Each wheel of a 1/5-scale camera car is held by one nut, which clamps a nylon rim against its hub.

Datum: the rim's flat seat, outward positive.

- Axle: M12 × 1.25, ending 10 mm outside the seat.
- Seat: nylon, flat, 32 mm across, with a 12.3 mm hole.
- Tightened to 8 N m with a hand socket, and often removed.
- The wheel turns both ways, and the same nut serves left and right.
- It must stay inside the wheel's outer face, 15.5 mm from the seat.
- Wet and mud.
- 48 a year.

Nylon creeps under a small, highly loaded seat, so the nut needs a wide face. 8 N m on an M12 thread gives about 8 / (0.2 × 0.012) = 3.3 kN. Under a 26 mm flange that is 8 MPa; a plain 21 mm face would press with nearly 15 MPa.

The nut is turned and tapped from 6061-T6 bar, and its hexagon is milled. The metal is light and does not rust. After tumbling, the nut is anodised red, so that it is easily found in grass.

It is 10 mm high, to use all of the axle's thread, and so stays 5.5 mm inside the wheel's face. The flange is 2.5 mm thick. The hexagon is 21 mm across flats; its corners lie inside the flange, so that the socket lands on metal. The last 2 mm are turned down to a tapered collar, which leads the socket on. Medium thread locker keeps it from working loose in either direction. Once broken loose, it no longer holds: each time the wheel goes on, both threads are cleaned and dried and get a fresh drop, which must cure before the car drives.

The part in build123d (millimetres):

```python
"""Wheel nut."""

from math import cos, radians, sin, sqrt
from build123d import *

X, Y, Z = Vector(1, 0, 0), Vector(0, 1, 0), Vector(0, 0, 1)
KEEP = Mode.INTERSECT
AXLE_D = 12
NUT_AF, NUT_D, NUT_FLANGE, NUT_H = 21, 26, 2.5, 10


def outline(points, plane=Plane.XY):
    """A closed figure through corners (u, v); a third number rounds that corner."""
    with BuildSketch(plane) as figure:
        Polygon(*[p[:2] for p in points], align=None)
        for u, v, *radius in points:
            if radius:
                fillet(figure.vertices().sort_by_distance((u, v, 0))[0], radius[0])
    return figure.sketch


def section(points):
    """The half section (radius, z) of a piece that is round about z."""
    return outline(points, Plane.XZ)


def prism(points, axis, start, end, mode=Mode.ADD):
    """Extrudes an outline in (y, z), (x, z) or (x, y) along the axis "x", "y" or "z"."""
    plane, way = {"x": (Plane.YZ, X), "y": (Plane.XZ, Y), "z": (Plane.XY, Z)}[axis]
    extrude(outline(points, Plane(way * start, plane.x_dir, plane.z_dir)), end - start, dir=way, mode=mode)


def boss(at, way, d, length, mode=Mode.ADD):
    with Locations(Plane(at, z_dir=way)):
        Cylinder(d / 2, length, align=(Align.CENTER, Align.CENTER, Align.MIN), mode=mode)


def circle_of(radius, count, start=0):
    return [(radius * cos(radians(start + k * 360 / count)), radius * sin(radians(start + k * 360 / count))) for k in range(count)]


def hexagon(af, start=0):
    return circle_of(af / sqrt(3), 6, start)


WHEEL_NUT = [(AXLE_D / 2, 0), (NUT_D / 2, 0), (NUT_D / 2, NUT_H - 2), (9.5, NUT_H - 2), (9, NUT_H), (AXLE_D / 2, NUT_H)]

with BuildPart() as nut:
    prism(hexagon(NUT_AF), "z", NUT_FLANGE, NUT_H)
    boss((0, 0, 0), Z, NUT_D, NUT_FLANGE)
    revolve(section(WHEEL_NUT), Axis.Z, mode=KEEP)

result = nut.part
```
